A spark erosion machine keeps its oil in a long open-topped trough of 2 mm steel sheet under the table. Design the plate that closes the trough's right end and carries the level gauge.

- Trough section: 660 mm wide and 375 mm high outside, with 4 mm outside corner radii.
- The gauge stands upright on the outside, midway across the width. Its two M10 bolts are 254 mm apart, and it reads only between them.
- Measured from the trough's underside, the oil stands at 110 mm with the work tank full and at 341 mm with it drained. Both levels must show.
- The filled end must stay oil-tight.
- The reservoir slides lengthwise into an opening 670 mm wide and 395 mm high.
- Workshop air with oil mist, 10 to 35 °C.
- 200 a year.

The plate has to seal the trough and put the gauge where both oil levels can be read. It is a flat laser-cut blank of 2 mm DC01, the same thickness as the trough, so both edges heat alike when they are welded. Powder coating follows the welding.

The outline is the trough's own section, 660 x 375 mm with 4 mm corners. Nothing stands out past the trough's sides, which leaves 5 mm on each side as the reservoir slides in.

The two 10.5 mm gauge holes lie on the centre line, 101 and 355 mm above the underside. That puts the lower one 9 mm below the lowest oil level and the upper one 14 mm above the highest, so the gauge reads over the whole working range. The plate has no other openings that could leak.

CAD program (FreeCAD, mm):

```python
"""Reservoir gauge end."""

import FreeCAD as App
import Part
from FreeCAD import Vector


SKIN = 2
RESERVOIR_W = 660
RESERVOIR_H = 375
LEVEL_GAUGE_Z = 228
LEVEL_GAUGE_BOLTS = 254


def reservoir_end():
    plate = Part.makeBox(RESERVOIR_W, RESERVOIR_H, SKIN, Vector(-RESERVOIR_W / 2, 0, 0))
    corners = [e for e in plate.Edges if e.BoundBox.ZLength > SKIN / 2]
    return plate.makeFillet(2 * SKIN, corners)


end = reservoir_end()
for y in (LEVEL_GAUGE_Z - LEVEL_GAUGE_BOLTS / 2, LEVEL_GAUGE_Z + LEVEL_GAUGE_BOLTS / 2):
    end = end.cut(Part.makeCylinder(10.5 / 2, SKIN, Vector(0, y, 0)))

result = end
Part.show(result)
```
